- Six of these hold the removable floor of an electronics console, which comes off for wiring and fuses.
- Datum: the inner face of the console's wall, at the level of the floor's upper side. The wall is 1.5 mm steel sheet, and stands square to the floor.
- The floor is 1.5 mm aluminium sheet. At each tab it has a 5 mm hole for an M4 screw, 9 mm from the wall, and the screw comes from below.
- Floor and electronics weigh up to 3 kg, so each tab carries some 5 N, plus the push of plugs.
- The thread must survive repeated opening.
- Dry, indoors. That makes 1,200 a year.

The load is next to nothing; the thread decides the part. An M4 thread cut in thin sheet has fewer than three turns and would soon strip, so the tab carries a pressed-in clinch nut instead, in a 5.4 mm hole.

The tab is an angle of 2 mm DC01, 18 mm wide. Its 17 mm leg is welded to the wall, and its 16 mm foot lies flat on the floor's upper side. The nut's hole is 9 mm from the wall, over the floor's hole. The bend's inside radius is 2 mm, so the nut's rim, 4 mm from its centre, stays about 1 mm clear of the bend and seats flat. From the hole's centre to the foot's end, 7 mm of sheet keeps the edge from bulging when the nut is pressed in.

It is laser cut and bent once. DC01 welds well to the steel wall. The foot's symmetry lets the same tab serve the front and rear walls. The nut's hole is masked from the coating.

The model, in FreeCAD:

```python
"""Floor tab."""

import math
import FreeCAD as App
import Part
from FreeCAD import Vector

TAB_T, TAB_W, TAB_LEG, TAB_HOLE, TAB_END = 2, 18, 17, 9, 7
CLINCH_HOLE = 5.4  # for an M4 clinch nut


def strip(t, leg, foot, radius):
    """Section of a bent sheet in XZ: leg up z, foot along x, with an inside bend radius."""
    c = t + radius  # centre of the bend, and its outside radius
    outer_mid = c - c * math.sqrt(0.5)
    inner_mid = c - radius * math.sqrt(0.5)
    edges = [
        Part.makeLine(Vector(0, 0, leg), Vector(0, 0, c)),
        Part.Arc(Vector(0, 0, c), Vector(outer_mid, 0, outer_mid), Vector(c, 0, 0)).toShape(),
        Part.makeLine(Vector(c, 0, 0), Vector(foot, 0, 0)),
        Part.makeLine(Vector(foot, 0, 0), Vector(foot, 0, t)),
        Part.makeLine(Vector(foot, 0, t), Vector(c, 0, t)),
        Part.Arc(Vector(c, 0, t), Vector(inner_mid, 0, inner_mid), Vector(t, 0, c)).toShape(),
        Part.makeLine(Vector(t, 0, c), Vector(t, 0, leg)),
        Part.makeLine(Vector(t, 0, leg), Vector(0, 0, leg)),
    ]
    return Part.Face(Part.Wire(edges))


reach = TAB_HOLE

section = strip(TAB_T, TAB_LEG, reach + TAB_END, TAB_T)
section.translate(Vector(0, -TAB_W / 2, 0))
angle = section.extrude(Vector(0, TAB_W, 0))
angle = angle.cut(Part.makeCylinder(CLINCH_HOLE / 2, TAB_T + 2, Vector(reach, 0, -1)))

result = angle
Part.show(result)
```
